The gear lever's 14 mm shaft passes upright through the 10 mm steel lid of a tiller's gear case, and this bush guides and seals it there. It fits a 30.4 mm hole and takes a bought lip seal 14 x 24 x 7; the shift finger's top face lies 1.5 mm below the lid and the lever's hub, 22 mm outside, starts 15.3 mm above it. The driver's 200 N acts 150 mm above the lid, the shaft only swings back and forth by hand, oil splashes from below and rain and dust come from above, and 4,000 bushes are needed a year.

Between finger and lever hub there are 26.8 mm. I make the bush 26 mm long, so that these two neighbours can hold the shaft endwise with 0.8 mm of play. At 22 mm outside, though, the hub misses the steel: it is 2 mm narrower than the seal's 24 mm seat, so the lever's weight would rest and rub on the seal. I therefore ask the hub's designer for 28 mm outside, to land on the rim, and make the seat 7.5 mm deep, to keep the 7 mm seal 0.5 mm below the rim.

The seal goes at the top, in a 24 mm seat 7.5 mm deep. There it keeps rain out of the bore, and oil can still reach the bearing surface from below. That leaves 18.5 mm of bore, 14.1 mm in diameter. The lever's tilt is the real load: 200 N x 0.15 m = 30 Nm, taken as a couple of about 2.4 kN at the ends of the bore, or some 19 MPa on each half. For slow movement by hand with oil that will do.

The bush is turned from S235 bar, which welds to the lid without preheating. At 30 mm outside it keeps 3 mm of wall round the seal. Small chamfers of 0.5 mm finish the ends on the outside. A sharp mouth would shave the seal as it is pressed in, so the seat has a lead-in chamfer 1 mm deep at 30 degrees to the bore. It opens the mouth to 25.2 mm, which leaves a 28 mm hub 1.4 mm of rim all round to land on.

The part in CadQuery (millimetres):

```python
"""Selector bush. z = 0 is its lower end, 1.5 mm below the lid's underside."""

import cadquery as cq

LEVER_D = 14
BUSH_D = 30
BUSH_L = 26
SEAT_D = 24

result = (
    cq.Workplane("XY")
    .circle(BUSH_D / 2)
    .extrude(BUSH_L)
    .edges("%CIRCLE")
    .chamfer(0.5)
    .faces(">Z")
    .workplane()
    .cboreHole(LEVER_D + 0.1, SEAT_D, 7.5)  # seal 14 x 24 x 7, 0.5 below the rim
    # lead-in for the seal, 1 deep at 30 degrees to the bore
    .cut(cq.Solid.makeCone(SEAT_D / 2 - 0.58, SEAT_D / 2 + 0.58, 2, cq.Vector(0, 0, BUSH_L - 2)))
)
```
